Operators push a wafer cassette, 233 mm wide over its flanges, through this front ring of a dryer's welded cage, which spins at 2,800 rpm in a 320 mm bowl. As x/y in mm from the axis, the cassette's feet slide on rods at x ±60 whose flats, 9.8 mm wide, lie at y −108, its flanges pass between side bars that end at y 5 and rods whose flats lie at y 45.5, and six guide bars face inward at 105 mm radius, at 0, 50, 130, 180, 230 and 310°. Two 15 mm sleeves at ±25/104 run through the ring to a retainer on its front with M6 screws at ±30/126, two tie rods end in 8 mm tenons, 7 mm long, at ±103/−47, an 11 × 20 mm balance weight sits behind at 0/132, and 40 rings are made a year in deionised water service.

The ring must let through whatever the rails behind it take, so its opening follows them. Straight edges at 105 mm radius run level with the guide bars' faces. The lower edge lies at y −108 with the foot rods' flats, and the flange slots run from y 5 to 45.5. They are 238 mm wide, which gives each flange 2.5 mm.

The corners of the flange slots and of the window for the feet are rounded by only 2 mm, to stay out of the way. In the slots, 6 mm corners would leave only 232.6 mm at y 44.5, where the top of a seated cassette lies, and a square-edged flange would catch by 0.2 mm a side; 2 mm corners leave 237.5 mm. The rods' flats reach x ±64.9, so the window for the feet is 134 mm wide and its lower edge runs straight to ±65; at 128 mm with 4 mm corners it would do so only to ±60. It is this wide only below the guide bars at 230 and 310°, and ends along their sides, as their ends would otherwise stand 3 mm bare in the mouth. This leaves at least 18 mm of ring at the chamfer. It also takes 9 g more off the ring's lower side than the 128 mm window would, so the designer of the balance weight at 0/132 is asked to bring it down from 11 to 9 mm wide.

A 3 mm chamfer round the front of the opening leads the cassette in. All edges are tumbled as well, because hands pass here.

It is laser-cut from 8 mm 316L, which welds to the cage. The thickness gives the retainer's M6 threads eight turns and takes the 7 mm tenons with 1 mm left for weld. At 296 mm outside, at least 18 mm of ring remains beside the flange slots, measured at the chamfer.

Four 6.6 mm holes on 218 × 152 mm hold the ring down on the mill and later in the welding jig.

The model, in CadQuery:

```python
"""Rotor ring."""

import cadquery as cq
from math import cos, radians, sin, sqrt

ROTOR_D = 296
ROTOR_T = 8
POCKET_R = 105  # takes a low-profile 200 mm cassette, 233 over its flanges; a full-height one would not turn in this bowl
POCKET_FACET = 25  # degrees: the ring's opening runs straight along each rail's face, so that it passes whatever the rails take
CASSETTE_H = 152.5
CASSETTE_PLAY = 1  # in height; the cage is welded round a steel master of the pocket, which holds the rods to 0.2
GUIDE_T = 10
TENON = 8
TIE_AT = (103, -47)
FOOT_AT = (60, -113)
FOOT_FLAT = 5
WAFER_D = 200
WAFER_OFF = 2  # the seated wafers lie so far below the axis
WAFER_PLAY = 1.5  # to the sleeves: more than the cassette can lift, and less than WAFER_OFF
KEEP_X = 25
SLEEVE_D = 15
RETAINER_SCREW_AT = (30, 126)
FLANGE_WAY = (238, 2)  # for the cassette's flanges: width, corner radius
FOOT_WAY = (134, 2)  # for its feet, which the rods' flats carry out to x 64.9: width, corner radius
FOOT_BARS = (230, 310)  # angles of the guide bars next to the feet
WAY_R = 4
LEAD_IN = 3  # round the ring's mouth
RING_CLAMPS = (218, 152)  # holes by which the ring is screwed down on the mill and in the welding jig
SADDLE_W = 22
KEEP_AT = (KEEP_X, WAFER_PLAY - WAFER_OFF + sqrt(((WAFER_D + SLEEVE_D) / 2) ** 2 - KEEP_X ** 2))
POCKET_TOP = FOOT_AT[1] + FOOT_FLAT + CASSETTE_H + CASSETTE_PLAY
CLEAR = {3: 3.4, 4: 4.5, 5: 5.5, 6: 6.6, 8: 9}
SIDES = (-1, 1)

TIE_RODS, RETAINER_HOLES = ([(side * x, y) for side in SIDES] for x, y in (TIE_AT, RETAINER_SCREW_AT))


def window(width, bottom, top, radius):
    """A block with rounded corners, as thick as the ring, from bottom to top in y."""
    return (
        cq.Workplane("XY", origin=(0, bottom, 0))
        .box(width, top - bottom, ROTOR_T, centered=(True, False, False))
        .edges("|Z")
        .fillet(radius)
    )


reach, turns = POCKET_R / cos(radians(POCKET_FACET / 2)), [radians(middle + (k + 0.5) * POCKET_FACET) for middle in (0, 180) for k in range(-4, 4)]
feet = window(FOOT_WAY[0], FOOT_AT[1] + FOOT_FLAT, 0, FOOT_WAY[1])
for angle in FOOT_BARS:  # the ring covers the ends of these bars
    bar = cq.Workplane("XY").box(ROTOR_D, GUIDE_T, ROTOR_T, centered=(True, True, False))
    feet = feet.cut(bar.rotate((0, 0, 0), (0, 0, 1), angle))

opening = (
    cq.Workplane("XY")
    .polyline([(reach * cos(turn), reach * sin(turn)) for turn in turns])
    .close()
    .extrude(ROTOR_T)
    .union(feet)
    .union(window(FLANGE_WAY[0], GUIDE_T / 2, POCKET_TOP, FLANGE_WAY[1]))
    .union(window(2 * KEEP_AT[0] + SADDLE_W, 0, KEEP_AT[1] + SADDLE_W / 2, WAY_R))  # the sleeves
)

ring = cq.Workplane("XY").circle(ROTOR_D / 2).extrude(ROTOR_T).cut(opening)
# every edge of the mouth is shorter than the rim
ring = ring.faces(">Z").edges().filter(lambda e: e.Length() < ROTOR_D).chamfer(LEAD_IN)

result = (
    ring.faces(">Z")
    .workplane(origin=(0, 0, 0))
    .pushPoints(TIE_RODS)
    .hole(TENON + 0.1)
    .pushPoints(RETAINER_HOLES)
    .hole(6)
    .rarray(*RING_CLAMPS, 2, 2)
    .hole(CLEAR[6])
)
```
